This is the jaw that presses a 125 kg carton against a fixed one. Datum: middle of its top edge, z down; the inner face looks at the carton. A carriage plate lies on the top edge, with screw holes for M10 at x −80, 0 and 80. Two gussets stand on the outer face at x ±115, each with an M8 thread at z 50. Two braces stand on the inner face at x ±56 and end at z 373; each has an M10 thread at z 33 and M8 clearance holes at z 298 and 353. A rubber pad 290 wide covers the inner face from z 398 to 717. The carton pushes outward with 3.3 kN, spread over the pad. The jaw moves on every cycle. 200 a year.

The pad gives the width of 290 and the lower end at 717. Below the braces the plate is on its own. There the load's centre is 185 away, so it bends with 3,300 × 0.185 = 610 N m. At 20 mm thick that is 32 MPa.

Behind the pad I cut four windows of 75, which save almost a kilogram that the robot would otherwise carry on every trip. Across the upper pair only 140 mm of width is left, and the stress there is 39 MPa, still low for 6061-T6.

The top edge takes three M10 threads 24 deep. The gussets' screws are countersunk in the inner face. The braces get clearance holes above, for screws from outside, and blind M8 threads below.

All but the top edge is flat work, so the plate is laser-cut, with 1 mm to spare at the top. The carriage plate seats on that edge, and a cut that leans by 0.2 in 20 would swing the lower end 7 mm out or strain the braces. So the edge is milled square before its threads are cut. The plate is then drilled and anodised. The lower corners are rounded to 15 so that they don't tear a neighbouring carton.

CAD program (CadQuery, mm):

```python
"""Moving jaw. The origin is the middle of the robot's tool flange, with z up and y toward the carton:
the jaw's top edge lies at z -257, its outer face at y -290 and its inner face at y -270."""

import math
import cadquery as cq

PITCH = {3: 0.5, 4: 0.7, 5: 0.8, 6: 1, 8: 1.25, 10: 1.5, 12: 1.75, 16: 2, 20: 2.5}  # ISO 261, coarse
CLEARANCE = {3: 3.4, 4: 4.5, 5: 5.5, 6: 6.6, 8: 9, 10: 11, 12: 13.5, 16: 17.5, 20: 22}  # ISO 273, medium
SUNK_HEAD = {6: 13.44, 8: 17.92, 10: 22.4, 12: 26.88, 16: 33.6}  # ISO 10642
DRILL_POINT = 0.5 / math.tan(math.radians(59))  # height of a 118 degree point, times the diameter


def grid(xs, ys):
    return [(x, y) for x in xs for y in ys]


def both(size):
    return (-size, size)


DECK_TOP = -130
DECK_PLATE = 12
FRAME_WIDTH = 260
BEAM = (30, 70)
BEAM_X, BEAM_TOP = (FRAME_WIDTH - BEAM[0]) / 2, DECK_TOP - DECK_PLATE
BEAM_UNDER = BEAM_TOP - BEAM[1]
CARRIAGE = (44, 77.5, 30)
JAW_WIDTH, JAW_PLATE, JAW_CORNER, JAW_BOTTOM, JAW_OUTSIDE = 290, 20, 15, -974, -290
JAW_WINDOW, JAW_WINDOWS = 75, grid(both(68), (-708, -868))
HEAD_TOP = BEAM_UNDER - CARRIAGE[2]
HEAD_PLATE = 15
JAW_TOP, JAW_MIDDLE = HEAD_TOP - HEAD_PLATE, JAW_OUTSIDE + JAW_PLATE / 2
GUSSET_ZS = (JAW_TOP - 50,)
BRACE_X = 56
BRACE_ZS = (-290, -555, -610)
JAW_SPOTS = grid((-80, 0, 80), [JAW_MIDDLE])
JAW_INSIDE = JAW_OUTSIDE + JAW_PLATE


def core_hole(screw, depth):
    """Diameter and depth of the drill that goes before a tap."""
    return round(screw - PITCH[screw] + 0.01, 1), depth + 3 * PITCH[screw]


def tapped(where, spots, screw, depth):
    """Blind holes as drill and tap leave them, with z out of the face."""
    core, floor = core_hole(screw, depth)
    tool = (
        cq.Workplane("XZ")
        .polyline([
            (0, 0),
            (screw / 2, 0),
            (screw / 2, -depth),
            (core / 2, -depth),
            (core / 2, -floor),
            (0, -floor - core * DRILL_POINT),
        ])
        .close()
        .revolve(360, (0, 0, 0), (0, 1, 0))
        .val()
    )
    return where.pushPoints(spots).eachpoint(lambda place: tool.moved(place), True)


top = cq.Workplane("XY", origin=(0, 0, JAW_TOP))
near = cq.Workplane("XZ", origin=(0, JAW_OUTSIDE, 0))
far = cq.Workplane("ZX", origin=(0, JAW_INSIDE, 0))  # spots are (z, x)

result = (
    cq.Workplane("XZ", origin=(0, JAW_OUTSIDE, 0))
    .moveTo(0, (JAW_TOP + JAW_BOTTOM) / 2)
    .rect(JAW_WIDTH, JAW_TOP - JAW_BOTTOM)
    .extrude(-JAW_PLATE)
    .edges("|Y and <Z")
    .fillet(JAW_CORNER)
    .copyWorkplane(near)
    .pushPoints(JAW_WINDOWS)
    .hole(JAW_WINDOW)
    .copyWorkplane(near)
    .pushPoints(grid(both(BRACE_X), BRACE_ZS[:1]))
    .hole(CLEARANCE[10])
    .copyWorkplane(far)
    .pushPoints(grid(GUSSET_ZS, both(BEAM_X)))
    .cskHole(CLEARANCE[8], SUNK_HEAD[8], 90)
    .cut(tapped(top, JAW_SPOTS, 10, 24))
    .cut(tapped(far, grid(BRACE_ZS[1:], both(BRACE_X)), 8, 13))
)
```
